We need the left wall of a dry valve room that works 30 m under water, so 0.3 MPa presses on it from outside. Measure x from the machine's middle, y rearward and z from the ground.

The floor's edge is at x = 260, z = 325 to 331. The lid's bar has its outer face at x = 265, z = 462 to 482, and wants an open seam below its top. The front wall leans 40° from upright; its outer face passes y = −26 at z = 480 and runs forward as it goes down. The rear wall's outer face is at y = 772. Ribs 6 mm thick stand at y = 120, 335 and 560. Each has a 24 mm hole for a hose at x = 253, z = 405, and needs 20 mm of plate outside it. Stay inside x = 350. Everything here is joined watertight. We build 30 a year.

The ribs need room out to x = 285 beside the hose, but floor and bar end at 260 and 265. The wall therefore bulges: an upright flat at x = 303, with a flange folded in at top and bottom, each 35° from level.

One laser-cut S235 sheet with two brake bends does this without a long seam at either corner. The inside bend radius is one thickness, 5 mm.

Taken as a flat clamped strip over the full height of 161 mm, the sheet sees 0.3 × 161² / (2 × 5²) = 155 MPa. At 4 mm it would be 243, above the steel's 235 MPa yield.

The upper flange is the shorter one. It butts against the bar about 4 mm below its top, which leaves an open V to weld from outside. The front edge is cut in straight steps of slope that roughly follow the leaning wall. For the weld it stands about 2 mm proud of the wall at the lower tip and at the top of the flat, and up to 9 mm at the lower bend. At the upper tip the sheet's inner face ends 2 mm behind the wall's outer face, and the weld fills that step.

CAD program (CadQuery, mm):

```python
"""Left side. z = 0 is the outer face, x runs to the rear and y downward; the chamfers fold toward +z.
The origin lies at x = 303, y = 0, z = 405.5 as measured on the machine."""

from math import cos, radians, tan
import cadquery as cq

THIN = 6
FRAME_TOP = 240
BEARER_H = 65
BAR_T = 20
BODY_HALF, BODY_TOP, BODY_REAR, DECK_HALF, CHAMFER_ANGLE, SIDE_T = 303, 486, 772, 263, 35, 5
BODY_LOW = FRAME_TOP + BEARER_H + BAR_T
CHAMFER_H = (BODY_HALF - DECK_HALF) * tan(radians(CHAMFER_ANGLE))
WALL_LEAN, WALL_LOW, WALL_PROUD = 40, 329, 2
LID_HALF = 260
BAR_HALF = 265
BAR_FRONT = -21
WALL_TOP = 480
WALL_Y = BAR_FRONT - THIN * cos(radians(WALL_LEAN))


def wall_y(z):
    """The outer face of the leaning front wall."""
    return WALL_Y - (WALL_TOP - z) * tan(radians(WALL_LEAN))


SIDE_SETBACK = 2 * SIDE_T * tan(radians(90 - CHAMFER_ANGLE) / 2)  # the inside radius is one thickness
SIDE_FLAT = BODY_TOP - BODY_LOW - 2 * (CHAMFER_H + SIDE_SETBACK)
SIDE_FLANGE = (BODY_HALF - DECK_HALF) / cos(radians(CHAMFER_ANGLE)) - SIDE_SETBACK
TOP_FLANGE, SIDE_TOP = SIDE_FLANGE - (BAR_HALF - LID_HALF) / cos(radians(CHAMFER_ANGLE)), BODY_TOP - (BAR_HALF - LID_HALF) * tan(radians(CHAMFER_ANGLE))
BODY_MIDDLE = (BODY_TOP + BODY_LOW) / 2
SIDE_FRONTS = [round(wall_y(z) - WALL_PROUD) for z in (WALL_LOW, BODY_LOW + CHAMFER_H - 3, BODY_MIDDLE + SIDE_FLAT / 2, SIDE_TOP)]

bottom, low, high, top = SIDE_FRONTS
side = (
    cq.Workplane("XY")
    .polyline([(high, -SIDE_FLAT / 2), (BODY_REAR, -SIDE_FLAT / 2), (BODY_REAR, SIDE_FLAT / 2), (low, SIDE_FLAT / 2)])
    .close()
    .extrude(SIDE_T)
)
for way, root, tip, w in ((1, low, bottom, SIDE_FLANGE), (-1, high, top, TOP_FLANGE)):
    bend = (
        cq.Workplane("XZ", origin=(0, way * SIDE_FLAT / 2, 0))
        .polyline([(root, 0), (BODY_REAR, 0), (BODY_REAR, SIDE_T), (root, SIDE_T)])
        .close()
        .revolve(90 - CHAMFER_ANGLE, (0, 2 * SIDE_T, 0), (way, 2 * SIDE_T, 0))
    )
    flange = (
        cq.Workplane("XY", origin=(0, way * SIDE_FLAT / 2, 2 * SIDE_T))
        .transformed(rotate=(way * (90 - CHAMFER_ANGLE), 0, 0))
        .workplane(offset=-2 * SIDE_T)
        .polyline([(root, 0), (BODY_REAR, 0), (BODY_REAR, way * w), (tip, way * w)])
        .close()
        .extrude(SIDE_T)
    )
    side = side.union(bend).union(flange)

result = side
```
